We need a foot for the two rear corners of a benchtop cabinet.

- The cabinet's flat steel underside must sit 28.5 mm above the bench, level with the front feet.
- Measured from the cabinet's side and rear faces, there are two screw points at each corner. One is 14.5 mm from the side and 72 mm from the rear; the other is 71.5 mm from the side and 15 mm from the rear. The left corner is the mirror image.
- The screws are 3.5 x 9.5 mm tapping screws with 6.6 mm heads, driven from below. They need about 6 mm of length beyond the foot.
- Cabinet and load weigh up to 93 kg. On an uneven bench two feet may carry it all, so take 500 N a foot.
- The foot must not stick out past the cabinet's faces. It meets water and 70% ethanol.

Yearly need: 6,000.

One shape should serve both corners, so the foot is an L with two equal legs, 95 mm long and 26 wide, and its screws mirrored about the diagonal. Turned by 90 degrees, it fits the other side. Its corner sits 1.5 to 2 mm inside the cabinet's faces.

At 6,000 a year it is injection moulded, in ABS. A solid block 28.5 mm high would sink and cool slowly, so it is a shell with 3 mm walls, open at the top and closed at the bench. About 370 mm of wall carries 500 N at 500 / (370 x 3) = 0.5 MPa.

The sides lean in by 3 degrees toward the bench, which serves as draft; the legs' ends lean by 14. Each screw has a well from below that ends 3 mm under the cabinet. The short screw then has 6.5 mm left for the steel, and its head stays far above the bench. The wells taper from 9.2 to 8.2 mm, clear of the head.

The part in CadQuery (millimetres):

```python
"""Rear foot."""

import cadquery as cq

PLATE = 1.5
UNDER = 30
FOOT = UNDER - PLATE
CLEAR = 4
FOOT_WALL, FOOT_LEG, FOOT_SCREW, FOOT_FAR = 3, 95, 13, 70


def blend(*levels):
    """A ruled solid through outlines, each a list of points."""
    wires = [cq.Wire.makePolygon(points, close=True) for points in levels]
    return cq.Workplane(obj=cq.Solid.makeLoft(wires, True))


def foot_outline(long, short, wide, leg, z, inset=0):
    """An L with its corner at the origin; its sides lean in by 3 degrees toward the bench, the short leg's end by 14, or both ends if the legs are equal."""
    side, end = inset + (FOOT - z) * 0.05, inset + (FOOT - z) * 0.25
    tip = long - (end if long == short else side)
    points = [(side, side), (tip, side), (tip, wide - side), (leg - side, wide - side), (leg - side, short - end), (side, short - end)]
    return [cq.Vector(x, y, z) for x, y in points]


def screw_wells(body, places):
    spots = cq.Workplane("XY").pushPoints(places)
    return (
        body.union(spots.eachpoint(cq.Solid.makeCone(7.5, 7, FOOT)))
        .cut(spots.eachpoint(cq.Solid.makeCone(4.6, 4.1, FOOT - FOOT_WALL)))
        .cut(spots.circle(CLEAR / 2).extrude(FOOT))
    )


size = (FOOT_LEG, FOOT_LEG, 26, 26)
foot = blend(*[foot_outline(*size, z) for z in (0, FOOT)])
foot = foot.cut(blend(*[foot_outline(*size, z, FOOT_WALL) for z in (FOOT_WALL, FOOT)]))
foot = screw_wells(foot, [(FOOT_SCREW, FOOT_FAR), (FOOT_FAR, FOOT_SCREW)])

result = foot
```
